In a robot wrist, a ring gear on the tilt axis has to turn the torch spindle at right angles to it, one to one. Design the shaft with its bevel gear, for 400 robots a year. Distances run from the point where the two axes cross, in mm.

The spindle's bevel has 22 teeth of module 3. Your gear turns in a round room of 73 mm whose floor is at 25. Further out, these sit on your shaft:
- ball bearing 20 × 42 × 12 from 44, with a 0.5 shim before it
- spacer sleeve, bore 20, from 56 to 73, then a 0.5 shim
- ring gear, bore 19, with a 6 mm key, from 73.5 to 98
- lock nut M17×1, from 98 to 103
- ball bearing 15 × 32 × 9 from 103.5

Torque is 18 N m rated and 45 at peak, reversing, at up to 100 rpm. Play shows at the welding wire.

One to one means an equal gear: 22 teeth, module 3, on a 45° cone. The blank is 70 mm across, which leaves 1.5 mm in the room. The teeth are about 12 mm wide, and at peak they carry 45 / 0.031 = 1.45 kN.

Gear and shaft are one piece, so no joint between them can add play. I use wear steel bought at 450 HB, turned, with teeth and keyseat milled in the hard state and the journals ground. No quench follows, so nothing warps. Softer flanks than case-hardened ones are the price, and their life is to be tested.

The shaft steps down from the gear: 27 mm as a shoulder for the shim, then 20, 19, 17 and 15 mm. Every neighbour goes on from one end, and one nut clamps all but the last bearing, which sits beyond it.

The 20 mm journal ends at 72.7, for the sake of thin shims. With both at 0.3 the stack before the ring gear ends at 43.5 + 0.3 + 12 + 17 + 0.3 = 73.1, which leaves 0.4 mm. A journal run on to 73.2, to centre the second shim, would stop the ring gear 0.1 mm short of that shim and leave the first bearing loose. At the 27 mm shoulder the journal has an undercut, 2 mm wide and 0.2 deep: the grinding wheel would otherwise leave a rounded corner there, which would hold the shim off its face. The undercut is turned with a tool corner of 0.2 at most.

The weakest section in the torque path is the keyed one. With 15.5 mm left beside the seat, 45 N m gives about 62 MPa in shear. The undercut, 19.6 mm across, has about 30. The thread's relief groove lies beyond the key and carries no torque.

The model, in CadQuery:

```python
"""Idler bevel."""

import math
import cadquery as cq

LEAD_IN = 0.5
SHIM = 0.5  # as drawn; each shim is picked at assembly, 0.3 to 0.7 in steps of 0.02
GRIP = 0.02  # interference of a press fit
KEY_WIDTH, KEY_DEPTH = 6, 3.5  # DIN 6885 key for a 19 mm shaft: width, depth in shaft

PRESSURE_ANGLE = math.radians(20)
BACKLASH = 0.03


def journal(bore):
    return bore + GRIP / 2  # k5 to m5


# Bearings, sleeve and lock nut: bore, width
IDLER_BEARING, IDLER_SLEEVE, IDLER_NUT, COVER_BEARING = (20, 12), (20, 17), (17, 5), (15, 9)
IDLER_SEAT, IDLER_NUT_Y = 44, 98
IDLER_TAIL, COVER_BEARING_Y = IDLER_SEAT + IDLER_BEARING[1] + IDLER_SLEEVE[1], IDLER_NUT_Y + IDLER_NUT[1] + 0.5
IDLER_KEY = (19, IDLER_TAIL + 1, IDLER_TAIL + 23)  # the ring gear is shrunk on over it
BEVEL_MODULE, BEVEL_COUNT, BEVEL_TOE, BEVEL_BACK, BEVEL_D = 3, 22, 26.5, 37, 70
FORM_COUNT = BEVEL_COUNT * math.sqrt(2)  # the spur gear of the back cone
FORM_PITCH_D = BEVEL_MODULE * FORM_COUNT
FORM_TIP_D = FORM_PITCH_D + 2 * BEVEL_MODULE
FORM_ROOT_D = FORM_PITCH_D - 2.5 * BEVEL_MODULE
FORM_BASE_D = FORM_PITCH_D * math.cos(PRESSURE_ANGLE)
BEVEL_CONE = FORM_PITCH_D / 2
BEVEL_TIP = (BEVEL_CONE + BEVEL_MODULE) / (BEVEL_CONE - BEVEL_MODULE)
BEVEL_SPAN = (0.7, 1.22)  # of the cone distance, over which a gap is cut
IDLER_RELIEF = (IDLER_NUT_Y - 0.6, IDLER_NUT_Y + 1)
IDLER_JOURNAL_END = IDLER_TAIL - 0.3  # clear of the ring gear even with both shims at their thinnest
IDLER_UNDERCUT = (journal(IDLER_BEARING[0]) - 0.4, IDLER_SEAT - SHIM, IDLER_SEAT - SHIM + 2)  # lets the shim lie flat on its shoulder; tool corner 0.2 at most


def half_tooth(radius):
    """Half a tooth's angle at that radius."""
    roll = math.acos(min(FORM_BASE_D / 2 / radius, 1))
    return (math.pi * BEVEL_MODULE / 2 - BACKLASH) / FORM_PITCH_D + math.tan(PRESSURE_ANGLE) - PRESSURE_ANGLE - math.tan(roll) + roll


def bevel_flank(count=5):
    """One side of a tooth gap on the back cone, from the root to past the tip."""
    foot = max(FORM_BASE_D, FORM_ROOT_D + 0.6 * BEVEL_MODULE) / 2
    top = FORM_TIP_D / 2 + 0.1 * BEVEL_MODULE
    radii = [FORM_ROOT_D / 2, *(foot + (top + 0.5 - foot) * k / count for k in range(count + 1))]
    points = []
    for r in radii:
        angle = (math.pi / FORM_COUNT - half_tooth(r)) * math.sqrt(2)
        x, y = r / math.sqrt(2) * math.cos(angle), r / math.sqrt(2) * math.sin(angle)
        z = (2 * BEVEL_CONE - r) / math.sqrt(2)
        points.append(cq.Vector(x, y, z) * (BEVEL_CONE * math.sqrt(2) / (x + z)))
    return points


def bevel_gaps():
    ends = []
    for f in BEVEL_SPAN:
        left = [p * f for p in bevel_flank()]
        right = [cq.Vector(p.x, -p.y, p.z) for p in left]
        ends.append(cq.Wire.assembleEdges([
            cq.Edge.makeLine(right[0], left[0]),
            cq.Edge.makeLine(left[0], left[1]),
            cq.Edge.makeSpline(left[1:]),
            cq.Edge.makeLine(left[-1], right[-1]),
            cq.Edge.makeSpline(right[:0:-1]),
            cq.Edge.makeLine(right[1], right[0]),
        ]))
    gap = cq.Solid.makeLoft(ends, True)
    return cq.Workplane().newObject(
        [gap.rotate((0, 0, 0), (0, 0, 1), k * 360 / BEVEL_COUNT) for k in range(BEVEL_COUNT)]
    )


head_r = BEVEL_D / 2
collar_r = 27 / 2
bearing_r = journal(IDLER_BEARING[0]) / 2
gear_r = (IDLER_KEY[0] + GRIP) / 2
nut_r = IDLER_NUT[0] / 2
relief_r = nut_r - 0.7
cover_r = journal(COVER_BEARING[0]) / 2
end = COVER_BEARING_Y + COVER_BEARING[1]

# Half section as (radius, z)
section = [
    (0, BEVEL_TOE),
    (BEVEL_TOE * BEVEL_TIP, BEVEL_TOE),
    (head_r, head_r / BEVEL_TIP),
    (head_r, BEVEL_BACK - LEAD_IN),
    (head_r - LEAD_IN, BEVEL_BACK),
    (collar_r, BEVEL_BACK),
    (collar_r, IDLER_UNDERCUT[1] - LEAD_IN),
    (collar_r - LEAD_IN, IDLER_UNDERCUT[1]),
    (IDLER_UNDERCUT[0] / 2, IDLER_UNDERCUT[1]),
    (IDLER_UNDERCUT[0] / 2, IDLER_UNDERCUT[2]),
    (bearing_r, IDLER_UNDERCUT[2]),
    (bearing_r, IDLER_JOURNAL_END),
    (gear_r, IDLER_JOURNAL_END),
    (gear_r, IDLER_RELIEF[0] - LEAD_IN),
    (gear_r - LEAD_IN, IDLER_RELIEF[0]),
    (relief_r, IDLER_RELIEF[0]),
    (relief_r, IDLER_RELIEF[1]),
    (nut_r, IDLER_RELIEF[1]),
    (nut_r, COVER_BEARING_Y - LEAD_IN),
    (nut_r - LEAD_IN, COVER_BEARING_Y),
    (cover_r, COVER_BEARING_Y),
    (cover_r, end - LEAD_IN),
    (cover_r - LEAD_IN, end),
    (0, end),
]

# A round-ended key's seat on the +x side of the shaft
shaft, key_start, key_end = IDLER_KEY
key_seat = (
    cq.Workplane("YZ", origin=(shaft / 2 - KEY_DEPTH, 0, (key_start + key_end) / 2))
    .slot2D(key_end - key_start, KEY_WIDTH, 90)
    .extrude(KEY_WIDTH)
)

result = (
    cq.Workplane("XZ")
    .polyline(section)
    .close()
    .revolve(360, (0, 0, 0), (0, 1, 0))
    .cut(key_seat)
    .cut(bevel_gaps())
)
```
